This is the last gear of a toy robot's wheel drive: it turns a 3 mm steel axle, knurled to 3.2 mm, at 150 rpm with 0.025 N m, and with 0.1 N m when the wheel is stalled. Distances along the axle count from the robot's mid-plane: a fixed rib ends at 0.8 mm, the axle begins at 1.5 mm and its first bearing at 12 mm; the driving gear (14 teeth, module 0.5, 20°) lies from 0.9 to 4.9 mm on a shaft 16 mm away, and a larger gear on that same shaft, 23 mm over its tips, from 4.9 to 7.4 mm. The greased case leaves a radius of 14.5 mm round the axle, and 200,000 gears are needed a year.

The centre distance sets the teeth: 2 × 16 / 0.5 − 14 = 50. At stall they carry 0.1 / 0.0125 = 8 N. On a face of 3.4 mm that is about 8 / (3.4 × 0.5 × 0.4) = 12 MPa, which moulded acetal bears easily, and it runs well with little grease.

The gear needs a long grip on the axle, but the larger gear next door comes within 16 − 11.5 = 4.5 mm of the axis. So the hub is slim, 6.6 mm across at its end, and clears it by 1.1 mm. It runs on to 11.75 mm from the mid-plane, just short of the bearing, and so also limits the axle's end play.

The bore of 2.97 mm is pressed over the knurl and has a lead-in at both ends. Inside the toothed rim the web is only 1.8 mm thick, which keeps the sections even, so that the gear shrinks round.

CAD program (FreeCAD, mm):

```python
"""Axle gear. z = 0 is its toothed end, 1 mm from the robot's mid-plane; z runs outward along the axle."""

import math
import FreeCAD as App
import Part
from FreeCAD import Vector

DRAFT = 0.6
MODULE, PRESSURE_ANGLE, THINNING = 0.5, 20, 0.07
AXLE_Z = 50
OUTPUT_FACE = 3.4
AXLE_BORE = 2.97
AXLE_GEAR_X, AXLE_HUB_X, AXLE_HUB_D = 1, 11.75, 6.6


def lean(height, draft=DRAFT):
    return abs(height) * math.tan(math.radians(draft))


def polar(radius, angle):
    return radius * math.cos(math.radians(angle)), radius * math.sin(math.radians(angle))


def post(d, root, tip):
    """A drafted round boss, pin or cored hole along z: d across at its tip, wider at its root."""
    high = abs(tip - root)
    return Part.makeCone(d / 2 + lean(high), d / 2, high, Vector(0, 0, root), Vector(0, 0, tip - root))


def bore(d, z0, z1, lead=0.3):
    """A plain bore with a lead-in at both ends."""
    middle = Part.makeCylinder(d / 2, z1 - z0 - 2 * lead, Vector(0, 0, z0 + lead))
    low = Part.makeCone(d / 2 + lead, d / 2, lead, Vector(0, 0, z0))
    high = Part.makeCone(d / 2, d / 2 + lead, lead, Vector(0, 0, z1 - lead))
    return middle.multiFuse([low, high])


def teeth(count):
    """An involute spur outline with a tooth on +x."""
    pitch_r, pressure = MODULE * count / 2, math.radians(PRESSURE_ANGLE)
    base_r, tip_r, root_r = pitch_r * math.cos(pressure), pitch_r + MODULE, pitch_r - 1.25 * MODULE

    def involute(angle):
        return math.tan(angle) - angle

    def half(r):
        return math.degrees((math.pi * MODULE / 2 - THINNING) / 2 / pitch_r + involute(pressure) - involute(math.acos(min(base_r / r, 1))))

    def at(r, side, tooth):
        return Vector(*polar(r, 360 * tooth / count + side * half(r)), 0)

    edges = []
    for k in range(count):
        edges += [
            Part.Arc(at(root_r, -1, k), at(pitch_r, -1, k), at(tip_r, -1, k)).toShape(),
            Part.LineSegment(at(tip_r, -1, k), at(tip_r, 1, k)).toShape(),
            Part.Arc(at(tip_r, 1, k), at(pitch_r, 1, k), at(root_r, 1, k)).toShape(),
            Part.LineSegment(at(root_r, 1, k), at(root_r, -1, (k + 1) % count)).toShape(),
        ]
    return Part.Face(Part.Wire(edges))


length, rim_r = AXLE_HUB_X - AXLE_GEAR_X, MODULE * AXLE_Z / 2 - 2.2
gear = teeth(AXLE_Z).extrude(Vector(0, 0, OUTPUT_FACE))
gear = gear.cut(post(2 * rim_r, OUTPUT_FACE, 1.8))
gear = gear.fuse(post(AXLE_HUB_D, 1.8, length)).removeSplitter()
gear = gear.cut(bore(AXLE_BORE, 0, length))

result = gear.removeSplitter()
Part.show(result)
```
